The tailplane of a survey drone is two thin skins filled with foam. We need the strip that closes its back, just ahead of the elevator. Datum: leading edge on the centreline, flat underside; x to each side, y aft, z up.

The elevator's gap begins at y 187.5, and the ribs end at y 184.3. The inside of the lower skin is at z 0.7. That of the upper skin, at the rear face, is at z 7.3 near the centre and falls to 6.7 at x ±351, where tip ribs close the ends. Further ribs stand at x ±135 and ±270.

The elevator is taped to the lower skin here and pulls on it with up to 13 N. The foam is poured with the tailplane standing on its nose, so this strip is on top and air must escape through it. 120 a year.

With 13 N spread over 0.7 m the strip is hardly loaded. It has to hold the skins at their distance, back the elevator's tape and keep the foam in.

I cut it by laser from 3 mm plywood, which fills the space between ribs and gap and gives both skins a 3 mm wide land for glue. Varnish protects the rear face, which lies open in the elevator's gap.

It is 701.8 mm long, which leaves 0.1 mm to each tip rib. The height follows the skins with 0.1 mm for glue below and 0.2 to 0.3 mm above, at the rear face: 6.3 mm in the middle, 5.7 mm at the ends. The top edge is straight between those points, so the part stays flat and simple. It is also cut square, while the upper skin rises forward by some 0.4 mm over the strip's thickness. The gap above therefore opens to 0.6 or 0.7 mm at the front face, and the upper skin has to be bonded with thickened epoxy that fills it.

Foam that rises against a closed strip would trap air in the corners. Six vents, 3 mm across, therefore sit 10 mm inboard of each rib, at x ±125, ±260 and ±341. At z 3.7 they leave about 1.3 mm of wood at the narrowest.

The model, in FreeCAD:

```python
"""Tail spar. With a vent for the foam at the outer end of each bay.
Here y starts at the strip's front face, which lies at y 184.4 in the tailplane; x and z are the tailplane's own"""

import math
import FreeCAD as App
import Part
from FreeCAD import Vector

SKIN = 0.7
PLY = 3
BOND = 0.1
FACE = {"wing": 0.5, "tail": SKIN}
SIDES = (1, -1)  # left, right
WING_LEN, WING_BEND, WING_RISE, ROOT_CHORD, WING_SWEEP, WING_TAPER = 1357, 1230, 36, 325, 0.015, 0.089
WING_TIP = (165, 50)  # set-back of leading and trailing edge at the very tip
NOSE_SLOPE = 1.2  # the nose leaves the parting at 50 degrees
UNDERSIDE, NOSE_SHARE, THICKNESS = 0.036, 0.25, {"wing": 0.1185, "tail": 0.117}  # the section is flat behind a quarter of its chord
TAIL_LEN = 428
TAIL_BEND = 358
TAIL_RISE = 16
TAIL_CHORD = 226
TAIL_SWEEP = 0.33
TAIL_THIN = 0.66
TAIL_TIP = (56, 10)
TAIL_NOSE = 24
ELEVATOR_HALF = 351
ELEVATOR_CHORD = 38
TAIL_RIB_XS = (135, 270, ELEVATOR_HALF)
TAIL_VENT = (3, 3.7)
HINGE_GAP = 0.5


def rounds(places, d, y0, y1):
    """Bosses or holes of one diameter, from y0 to y1."""
    return [Part.makeCylinder(d / 2, y1 - y0, Vector(x, y0, z), Vector(0, 1, 0)) for x, z in places]


def prism(points, y0, y1):
    corners = [Vector(x, y0, z) for x, z in points]
    outline = Part.makePolygon(corners + corners[:1])
    return Part.Face(outline).extrude(Vector(0, y1 - y0, 0))


def nose_fill(u):
    return math.sqrt(1 - max(1 - u / NOSE_SHARE, 0) ** 4)


def plan(part, x):
    """At x along a wing or the tailplane: leading edge, chord, rise of the tip, share of the thickness, and the straight trailing edge."""
    if part == "wing":
        length, bend, rise, tip, thin = WING_LEN, WING_BEND, WING_RISE, WING_TIP, 1
        front, back = WING_SWEEP * x, ROOT_CHORD + (WING_SWEEP - WING_TAPER) * x
    else:
        length, bend, rise, tip, thin, x = TAIL_LEN, TAIL_BEND, TAIL_RISE, TAIL_TIP, TAIL_THIN, abs(x)
        front, back = TAIL_SWEEP * (x - TAIL_NOSE / 2 if x > TAIL_NOSE else x * x / TAIL_NOSE / 2), TAIL_CHORD
    t = max((x - bend) / (length - bend), 0)
    nose, heel = tip[0] * t ** 5, tip[1] * t ** 3.5
    return front + nose, back + heel - front - nose, rise * t ** 2.5, thin * (1 - 0.9 * t ** 3), back


def parting(part, x, y):
    """The height at which the upper and lower skins meet."""
    _, _, rise, _, back = plan(part, x)
    return FACE[part] + rise + UNDERSIDE * (1 if part == "wing" else TAIL_THIN) * (back - y)


def hollow(part, x, y, up):
    """The inside of the upper (1) or lower (-1) skin: a flat-bottomed section of nearly 12% on the wing, and nearly 8% on the tailplane."""
    front, chord, _, thick, _ = plan(part, x)
    u = (y - front) / chord
    height = NOSE_SLOPE * u / math.hypot(1, plan(part, x + 0.5)[0] - plan(part, x - 0.5)[0])
    if u > 1e-6:
        below = UNDERSIDE * (1 - u) * nose_fill(u)
        true = 10 * THICKNESS[part] * (0.2969 * u ** 0.5 - 0.126 * u - 0.3516 * u * u + 0.2843 * u ** 3 - 0.1036 * u ** 4) - below if up > 0 else below
        height = true / (1 + (true / height) ** 4) ** 0.25
    return parting(part, x, y) + up * chord * thick * height


def top_at(part, x, y, inset=0.0, up=1):
    """The height of the outside, or of what lies a depth under it."""
    slopes = [(hollow(part, x + a, y + b, up) - hollow(part, x - a, y - b, up)) * 5 for a, b in ((0.1, 0), (0, 0.1))]
    return hollow(part, x, y, up) + up * (FACE[part] - inset) * math.hypot(1, *slopes)


ELEVATOR_Y = TAIL_CHORD - ELEVATOR_CHORD
TAIL_SPAR_Y = ELEVATOR_Y - HINGE_GAP - BOND - PLY

half = ELEVATOR_HALF - BOND
top = lambda x: min(top_at("tail", at, TAIL_SPAR_Y + PLY, SKIN + BOND) for at in (x, TAIL_NOSE))
part = prism([(-half, SKIN + BOND), (half, SKIN + BOND), *((x, top(x)) for x in (half, TAIL_NOSE, -TAIL_NOSE, -half))], 0, PLY)
part = part.cut(rounds([(side * (x - 10), TAIL_VENT[1]) for x in TAIL_RIB_XS for side in SIDES], TAIL_VENT[0], 0, PLY))

result = part
Part.show(result)
```
